The body of a rover needs a removable skin on each flank; one shape should serve both. Coordinates run from the floor under the body's centre: x outward, y rearward, z up.

- Deck edge: x 204, z 591, y ±280. Its nuts lie at y ±78 and ±235, 13 mm in from the edge.
- Belly edge: x 210, z 345, y ±434. Nuts at y ±130 and ±382, 13 mm in.
- Flank: upright at x 255 from z 390 to 540, y ±450.
- End panels lie over this one and need M3 threads 13 mm beyond the shared edge: at z 427.5 and 502.5 on the upright edge, and 78, 114 and 151 mm up the sloping edge above it.
- Suspension housing: fixed, 68 mm across, at y 0, z 515, reaching x 271.5. The panel goes on over it from the side, before the suspension leg: the leg's lever, 80 mm wide, is bolted on outside the panel from x 267, and must come off before the panel can.
- Two cable grommets for 20 mm holes in 1 mm sheet: y ±100, z 450.
- No structural load; dust and knocks. Two a year.

Three flat faces, each at 45° to the next, can be one sheet with two long bends, which leaves no seam along the flank. I use 1 mm 5052-H32: it folds without cracking and suits the grommets. Laser cutting and folding need no tool of their own.

Deck and belly bring their own nuts, so those edges only have 4 mm holes, which give M3 screws room for the scatter of the folds. At the ends this panel lies underneath. There it has bent laps, 23 mm wide, with ten clinch nuts in all. The short lower end edges only butt.

The suspension housing reaches z 549, above the bend at 540. A round hole in the upright face alone would therefore block it. The 70 mm window runs through the bend into the upper slope, and the panel slides on sideways.

Seen from the side, the window is a full circle, which clears the round housing by 1 mm all round. With a square upper half, up to z 554, some 9 cm² would stay open to dust, with gaps of up to 18 mm at the corners. The laser cuts square to the sheet, so the blank takes the window's outline from the inner face; taken from the outer one, the edge on the slope would come 0.7 mm nearer the housing.

A bead of neutral-cure silicone, run round before the leg goes on, closes the gap. At the top it bridges some 3 mm, because the housing has its full 68 mm only from x 247 outward. Once the leg is off again, a knife frees the panel.

Everything is symmetrical front to rear, so the same piece, turned half round, fits the other flank.

The part in build123d (millimetres):

```python
"""Side panel."""

import math
from build123d import *

SIDES = {"left": -1, "right": 1}
ENDS = {"front": -1, "rear": 1}
ROCKER_Z = 515
SKIN, SKIN_BEND = 1, 1.5
HULL_HALF, NOSE_HALF = 255, 152
NOSE_Y, CORNER_Y, DECK_Y = 580, 450, 280
BELLY_Z, CHINE_Z, BROW_Z, SHOULDER_Z, DECK_Z = 345, 390, 501, 540, 591
LAP, LAP_SCREW, SEAM_HOLE = 23, 13, 4  # M3 with room for the folds' scatter
GROMMET_HOLE, ROCKER_WINDOW = 20, 70
SIDE_GROMMET_Y, SIDE_GROMMET_Z = 100, 450
CLINCH = {3: (4.2, 6.3, 1.5), 4: (5.4, 7.9, 2)}  # self-clinching nut: hole, body, height
HERE = Location()
OVER = Rot(180, 0, 0)
X = Vector(1, 0, 0)


def facing(point, z, x=None):
    """A place whose z points that way."""
    return Location(Plane(origin=point, z_dir=z, x_dir=x) if x else Plane(origin=point, z_dir=z))


def lifted(spots, by, turn=HERE):
    return [spot * Pos(0, 0, by) * turn for spot in spots]


def rod(d, z0, z1, spots=(HERE,), mode=Mode.ADD):
    with Locations(*lifted(spots, (z0 + z1) / 2)):
        Cylinder(d / 2, abs(z1 - z0), mode=mode)


def holes(spots, d, depth):
    rod(d, 0, -depth, spots, Mode.SUBTRACT)


class Casing:
    """A convex casing of folded sheet, given by the corners of its outer facets.

    Each seam is (under, over, screws): the first facet ends in a lap behind the second,
    with screws at those fractions of their common edge; without screws it only butts."""

    def __init__(self, facets, seams, skin=SKIN):
        self.skin = skin
        self.facets = {name: [Vector(p) for p in points] for name, points in facets.items()}
        self.seams = {(under, over): screws for under, over, screws in seams}
        self.middle = {name: sum(points, Vector()) / len(points) for name, points in self.facets.items()}
        centre = sum(self.middle.values(), Vector()) / len(facets)
        self.normal = {}
        for name, (a, b, c, *_) in self.facets.items():
            n = (b - a).cross(c - b).normalized()
            self.normal[name] = n if n.dot(self.middle[name] - centre) > 0 else -n

    def edge(self, a, b):
        shared = [p for p in self.facets[a] if any((p - q).length < 1e-6 for q in self.facets[b])]
        return sorted(shared, key=lambda p: (round(p.Z), round(abs(p.X))))

    def inward(self, name, p, q):
        u = self.normal[name].cross(q - p).normalized()
        return u if u.dot(self.middle[name] - p) > 0 else -u

    def screws(self, under, over):
        p, q = self.edge(under, over)
        return [facing(p + (q - p) * f + self.inward(over, p, q) * LAP_SCREW, self.normal[over]) for f in self.seams[under, over]]

    def nuts(self, *names):
        """Where the laps of these facets carry clinch nuts, on their inner faces."""
        return [spot for (under, over), screws in self.seams.items() if screws and under in names for spot in lifted(self.screws(under, over), -2 * self.skin, OVER)]

    def outline(self, name, folds):
        """The flat part of a facet: each edge stands back by what its bend, lap or butt needs."""
        points, lines, outer = self.facets[name], [], self.skin + SKIN_BEND
        for p, q in zip(points, points[1:] + points[:1]):
            other = next((o for o in self.facets if o != name and sum(min((v - p).length, (v - q).length) < 1e-6 for v in self.facets[o]) == 2), None)
            angle = math.radians(self.normal[name].get_angle(self.normal[other])) if other else 0
            if (name, other) in self.seams:
                back = self.skin / math.sin(angle) + (outer * math.tan(angle / 2) if self.seams[name, other] else 0.2)
            elif other in folds:
                back = outer * math.tan(angle / 2)
            else:
                back = 0
            u = self.inward(name, p, q)
            lines.append((other, p + u * back, (q - p).normalized(), u))
        meet = [a + d * ((b - a).dot(u) / d.dot(u)) for (_, a, d, _), (_, b, _, u) in zip(lines[-1:] + lines, lines)]
        return meet, {line[0]: ends for line, ends in zip(lines, zip(meet, meet[1:] + meet[:1]))}

    def bend(self, name, other, p, q):
        """Adds the bend that leaves a facet between p and q; returns where it ends."""
        n, out = self.normal[name], -self.inward(name, p, q)
        axis, angle = Axis(p - n * (self.skin + SKIN_BEND), n.cross(out)), n.get_angle(self.normal[other])
        revolve(Face(Wire.make_polygon([p, q, q - n * self.skin, p - n * self.skin])), axis=axis, revolution_arc=angle)
        return [v + (self.normal[other] - n) * (self.skin + SKIN_BEND) for v in (p, q)]

    def panel(self, first, *folds):
        """Adds one piece of sheet: the first facet, those folded from it in a row or all round, their laps and holes."""
        names = (first, *folds)
        flats = {name: self.outline(name, names) for name in names}
        for k, name in enumerate(names):
            extrude(Face(Wire.make_polygon(flats[name][0])), amount=self.skin, dir=-self.normal[name])
            if k:
                parent = next(o for o in names if o in flats[name][1])
                p, q = flats[parent][1][name]
                way = (q - p).normalized()
                reach = sorted((v - p).dot(way) for v in flats[name][1][parent])
                self.bend(parent, name, p + way * max(reach[0], 0), p + way * min(reach[1], (q - p).length))
        for (under, over), screws in self.seams.items():
            if screws and under in names:
                a, b = self.edge(under, over)
                way, v = (b - a).normalized(), self.inward(over, a, b)
                start = flats[under][1][over][0]
                ends = [start + way * ((a - start).dot(way) + f * (b - a).length + margin) for f, margin in ((screws[0], -8), (screws[-1], 8))]
                p, q = self.bend(under, over, *ends)
                reach = v * (LAP - (p - a).dot(v))
                extrude(Face(Wire.make_polygon([p, q, q + reach, p + reach])), amount=self.skin, dir=-self.normal[over])
                holes(self.screws(under, over), CLINCH[3][0], 2 * self.skin + 1)
            elif screws and over in names:
                holes(self.screws(under, over), SEAM_HOLE, self.skin)


def hull_casing():
    rise, fall = DECK_Z - SHOULDER_Z, CHINE_Z - BELLY_Z
    facet = math.atan2(CORNER_Y - NOSE_Y, NOSE_HALF - HULL_HALF) % math.pi
    a, b = (NOSE_HALF, NOSE_Y, BROW_Z), (NOSE_HALF, NOSE_Y, CHINE_Z)
    c, d = (HULL_HALF, CORNER_Y, SHOULDER_Z), (HULL_HALF, CORNER_Y, CHINE_Z)
    e = (HULL_HALF - rise, DECK_Y, DECK_Z)
    f = (NOSE_HALF - fall * math.tan(facet / 2), NOSE_Y - fall, BELLY_Z)
    g = (HULL_HALF - fall, CORNER_Y - fall * math.tan(math.pi / 4 - facet / 2), BELLY_Z)
    at = lambda s, n, *points: [(s * x, n * y, z) for x, y, z in points]
    across = lambda n, *points: at(1, n, *points) + at(-1, n, *points[::-1])
    along = lambda s, *points: at(s, 1, *points) + at(s, -1, *points[::-1])
    facets = {"deck": along(1, e) + along(-1, e)[::-1], "belly": across(1, g, f) + across(-1, g, f)[::-1]}
    seams = []
    for side, s in SIDES.items():
        facets |= {f"wall {side}": along(s, c, d), f"eave {side}": along(s, c, e), f"bilge {side}": along(s, d, g)}
        seams += [("deck", f"eave {side}", (0.08, 0.36, 0.64, 0.92)), ("belly", f"bilge {side}", (0.06, 0.35, 0.65, 0.94))]
    for end, n in ENDS.items():
        facets |= {f"top {end}": across(n, a, c, e), f"face {end}": across(n, a, b), f"chin {end}": across(n, b, f)}
        seams += [("deck", f"top {end}", (0.12, 0.5, 0.88)), ("belly", f"chin {end}", (0.18, 0.82)), (f"top {end}", f"face {end}", ())]
        for side, s in SIDES.items():
            cheek, jowl = f"cheek {end} {side}", f"jowl {end} {side}"
            facets |= {cheek: at(s, n, a, b, d, c), jowl: at(s, n, b, f, g, d)}
            seams += [(f"eave {side}", f"top {end}", (0.42, 0.62, 0.82)), (f"wall {side}", cheek, (0.25, 0.75)), (f"top {end}", cheek, (0.12, 0.7)),
                      (cheek, f"face {end}", (0.3, 0.84)), ("belly", jowl, (0.3, 0.7)), (jowl, f"chin {end}", ()), (f"bilge {side}", jowl, ())]
    return Casing(facets, seams)


HULL = hull_casing()
SIDE_GROMMETS = [facing((HULL_HALF, e * SIDE_GROMMET_Y, SIDE_GROMMET_Z), X) for e in (-1, 1)]

with BuildPart() as panel:
    HULL.panel("wall right", "eave right", "bilge right")
    holes([facing((HULL_HALF, 0, ROCKER_Z), X)], ROCKER_WINDOW, 14)  # runs through the bend into the eave; the blank takes its outline from the inner face
    holes(SIDE_GROMMETS, GROMMET_HOLE, SKIN)

result = panel.part
```
